Something has to keep a small DC motor in the neck of its gearbox, yet let a repair depot take it out without damage to the gearbox.

Datum: the flat rear face of the motor's end cap, on the motor's axis; forward is toward the gearbox.

- Motor: 20.1 mm wide, with a round boss on the rear face, 10 mm in diameter and 2 mm high. Two solder tags, 2 mm wide, stand at 5.5 mm either side and 5.6 mm above the axis; stay clear of them.
- Gearbox neck: begins 14 mm forward, about 22.3 mm wide.
- Catches: one lug on each side of the neck, holding face 19.8 mm forward, 3.6 mm wide, tip 13.4 mm from the axis, ramped toward the motor.
- Load: 10 N rearward, from a tug on the motor's wires.
- Room: 10.8 mm behind the datum once the gearmotor is in its chassis. The strap goes on and comes off with the gearmotor on the bench.
- Fitted after the strap: a cable tie round the end cap and the strap's legs, which holds the wires, and on half of the gearmotors an encoder disc, held by one screw. The disc is 1 mm thick and stands beside one leg, 17.2 mm forward, with its edge 13.25 mm from the motor's axis.
- Fitted by hand in one push. Yearly need: 12,000.

A U-shaped strap over the end cap, with a window in each leg, snaps on without screws. Polypropylene takes repeated bending, and one moulding replaces any clip and fastener.

The strap is 7 mm wide and 0.9 mm thick. To pass a lug each leg spreads by 2.0 mm over about 20 mm, a strain of 1.5 x 0.9 x 2.0 / 19.8² = 0.7 %, so it springs back. A spread leg reaches 13.4 + 0.9 = 14.3 mm from the axis, about 1 mm past the edge of the encoder disc. So before the strap is taken off, the cable tie is cut and the disc, where there is one, unscrewed.

The windows are 4 mm wide and leave 1.5 mm of leg on each side. With 5 N per leg that is 5/(2 x 1.5 x 0.9) = 1.9 MPa. Their holding edge passes the lug by 0.25 mm when the strap is pushed home, because spread legs fall slightly short. The price is that the motor can move back by as much.

The cap's 10 mm boss is wider than the strap, so the strap swells to a 13.4 mm ring around it. The ring centres the strap and stays 0.3 mm off the solder tags.

The part in CadQuery (millimetres):

```python
"""Motor strap. Lies over the motor's end cap at z = 0, with its legs toward -z.

The values named _Z, and MOTOR_END, count from the gearbox's mounting face, 43.7 forward of the end cap's rear face.
"""

from math import radians, tan
import cadquery as cq

BOX_HALF = 11.3
MOTOR_Z = 18.7
LUG_Z = 23.9
LUG_H = 2.5
LUG_W = 3.6
STRAP_W, STRAP_T, STRAP_END_Z, STRAP_DRAFT = 7, 0.9, 21.7, 1
STRAP_OVERTRAVEL = 0.25  # the splayed legs fall 0.1 short, and still drop over the lugs
STRAP_WINDOW_Z, STRAP_WINDOW = LUG_Z - STRAP_OVERTRAVEL, (LUG_W + 0.4, LUG_H + 0.6 + STRAP_OVERTRAVEL)
MOTOR_CAN = 20
MOTOR_CAP = 5
CAP_BOSS = 10
MOTOR_END = MOTOR_Z + MOTOR_CAN + MOTOR_CAP

length = MOTOR_END - STRAP_END_Z
top = BOX_HALF - 0.25
foot = top + length * tan(radians(STRAP_DRAFT))
strap = (
    cq.Workplane("XZ")
    .polyline([
        (-foot - STRAP_T, -length), (-foot, -length), (-top, 0), (top, 0),
        (foot, -length), (foot + STRAP_T, -length), (top + STRAP_T, STRAP_T), (-top - STRAP_T, STRAP_T),
    ])
    .close()
    .extrude(STRAP_W / 2, both=True)
    .edges("|Y").edges(">>Z[-2]").fillet(1.5)
    .edges("|Y").edges(">Z").fillet(1.5 + STRAP_T)
    .union(cq.Workplane("XY").circle(CAP_BOSS / 2 + 1.7).extrude(STRAP_T))
    .cut(cq.Workplane("XY").circle(CAP_BOSS / 2 + 0.15).extrude(2 * STRAP_T))
    .cut(
        cq.Workplane("XY", origin=(0, 0, STRAP_WINDOW_Z - MOTOR_END))
        .box(4 * BOX_HALF, *STRAP_WINDOW, centered=(True, True, False))
    )
)

result = strap
```
